- 1,200 a year are needed, for both ends of four linear actuators and two gas springs in each outdoor wheelchair.
- Each joins a slotted eye to a lug. The eye is 24 mm wide with a 10.1 mm bore and a central slot of 8.6 mm; the lug is 8 mm thick with a 10 mm bore.
- Highest load: 7,200 N across the pin.
- The joint swings slowly through up to about 90°, a few dozen times a day, without regular greasing.
- Rain and road salt reach it.
- A dealer must be able to take it out from one side with hand tools and use it again.

The lug's bore fixes the diameter at 10 mm, so strength has to come from the steel. With the load on an 8 mm lug between two 7.7 mm cheeks, the pin bends under 3,600 N × 6.15 mm = 22 N·m. On a 9.96 mm shank that is 228 MPa. Stainless 420 in the tempered state yields at 600 MPa, resists rain, and can be hardened on its surface against wear. Road salt can pit it and make it stick in the lug, so it goes in with waterproof grease, and a pin found pitted at a service is replaced.

The pin is turned, hardened and ground 0.04 mm under the bore. A head 15 mm across and 3 mm thick stops it on one side, and a standard 10 mm circlip on the other. The grip is 24.2 mm, which leaves 0.3 mm of play with the 0.1 mm that the circlip has in its groove. The groove lies outside the eye, where the pin carries no bending. A 0.8 mm chamfer on the tip helps it find the three bores.

CAD program (CadQuery, mm):

```python
"""Clevis pin."""

import cadquery as cq

PLAY = 0.2
PIN_FIT = 0.04  # a ground pin lies this far under its bore
CIRCLIPS = {10: (9.6, 1, 1.8), 16: (15.2, 1, 2.2), 20: (19, 1.2, 2.6)}  # DIN 471, shaft: groove, thickness, width

EYE_D = 10
EYE_W = 24


def turned(profile):
    """A round piece from its half section (radius, z)."""
    return cq.Workplane("XZ").polyline(profile).close().revolve(360, (0, 0), (0, 1))


d = EYE_D
grip = EYE_W + PLAY
head = 15
head_t = 3

groove, t, _ = CIRCLIPS[d]
r, end = (d - PIN_FIT) / 2, grip + t + 3.5

result = turned([(0, head_t), (head / 2 - 0.8, head_t), (head / 2, head_t - 0.8), (head / 2, 0), (r, 0), (r, -grip), (groove / 2, -grip),
               (groove / 2, -grip - t - 0.1), (r, -grip - t - 0.1), (r, -end + 0.8), (r - 0.8, -end), (0, -end)])
```
